A bank of three pushwheel switches is closed at its right end by this part, which also has to hold the bank in the front of a time relay once it is pushed in by hand. Measured from the wheels' axle, the last switch has two pegs, 1.6 mm thick and 1.8 mm long, 16.5 mm behind and 4.4 mm above and below, and a staked head 2.3 mm wide and 0.45 mm high on the axle; its flange, 24 mm high, lies 11.5 to 13 mm in front, and its body, 22 mm high, ends 20.9 mm behind. The flange lands on a seat 2.95 mm thick that reaches 3.6 mm outward from the switch, round an opening 22.3 mm high whose edge is 2.65 mm outward; fingers push with up to 30 N, and 50,000 are needed a year.

Holding the bank without screws calls for snap arms, and ABS is tough enough to bend once and stay sprung. Plate, arms and barbs share one flat outline, so the mould opens straight, without slides.

- **Arms:** each is 1.3 mm thick and 14.3 mm long from root to barb. Passing the opening bends it 0.5 mm, a strain of 1.5 × 1.3 × 0.5 / 14.3² = 0.5%. They are rooted at the rear, so a pull on the bank presses along the arm.
- **Barbs:** they catch 3.2 mm behind the flange, which leaves 0.25 mm of play on the seat.
- **Flange, 4 mm wide:** it covers the seat's edge and passes a finger's push to the seat.
- **Peg holes:** these are hexagons, 1.5 mm across flats. The 1.6 mm pegs crush against six flats, and the corners leave room for the displaced plastic.
- **Axle hole, 2.6 mm:** it clears the staked head, so the plate lies flat on the switch.

CAD program (build123d, mm):

```python
"""Right end cap."""

from build123d import *

SNAP_PLAY = 0.25
SUB = Mode.SUBTRACT
PLATE_BACK = 2.8  # back of the relay's front plate, from its face; the seat stands LAND_OUT proud of that face
LAND_OUT = 0.15
FLANGE_H = 24
FLANGE_T = 1.5
CAP_W = 4
INSIDE, BACK, BODY_H, WALL = -11.5, 19.8, 22, 1.1
FRONT = INSIDE - FLANGE_T
PEG_D = 1.6
PEG_L = 1.8
PEG_GRIP = 0.1
PEG_LEAD = 0.25
PEGS = [(16.5, 4.4), (16.5, -4.4)]  # each crushes the six flats of its hole, and holds the bank until the bezel shuts it in
RIVET_D = 2.3
CAP_T = 2.5
CATCH_H = 0.65


def box(x0, x1, y0, y1):
    """A rectangle between limits."""
    return Rectangle(abs(x1 - x0), abs(y1 - y0), mode=Mode.PRIVATE).moved(Pos((x0 + x1) / 2, (y0 + y1) / 2))


side = 1

top, catch = BODY_H / 2, INSIDE + LAND_OUT + PLATE_BACK + SNAP_PLAY
with BuildPart() as cap:
    with BuildSketch():
        add(box(FRONT, INSIDE, -FLANGE_H / 2, FLANGE_H / 2))
    extrude(amount=side * CAP_W)
    fillet(cap.edges().filter_by(lambda edge: edge.center().X < INSIDE - 0.1 and abs(edge.center().Z) > 0.1), 0.4)
    with BuildSketch():  # plate with two snap arms
        Polygon((INSIDE, 0), (BACK + WALL, 0), (BACK + WALL, top), (catch + 5, top), (catch + 0.6, top + CATCH_H), (catch, top + CATCH_H), (catch, top),
                (INSIDE + 1.3, top), (INSIDE + 1.3, top - 1.3), (6, top - 1.3), (6, top - 3), (INSIDE, top - 3), align=None)
        mirror(about=Plane.XZ)
    extrude(amount=CAP_T, dir=(0, 0, side))
    if side < 0:
        with BuildSketch(), Locations(*PEGS):
            Circle(PEG_D / 2)
        extrude(amount=PEG_L)
        chamfer(cap.edges().group_by(Axis.Z)[-1], PEG_LEAD)
    else:
        with BuildSketch():
            Circle(RIVET_D / 2 + 0.15)
            with Locations(*PEGS):
                RegularPolygon((PEG_D - PEG_GRIP) / 2, 6, major_radius=False)
        extrude(amount=CAP_T, mode=SUB)

result = cap.part
```
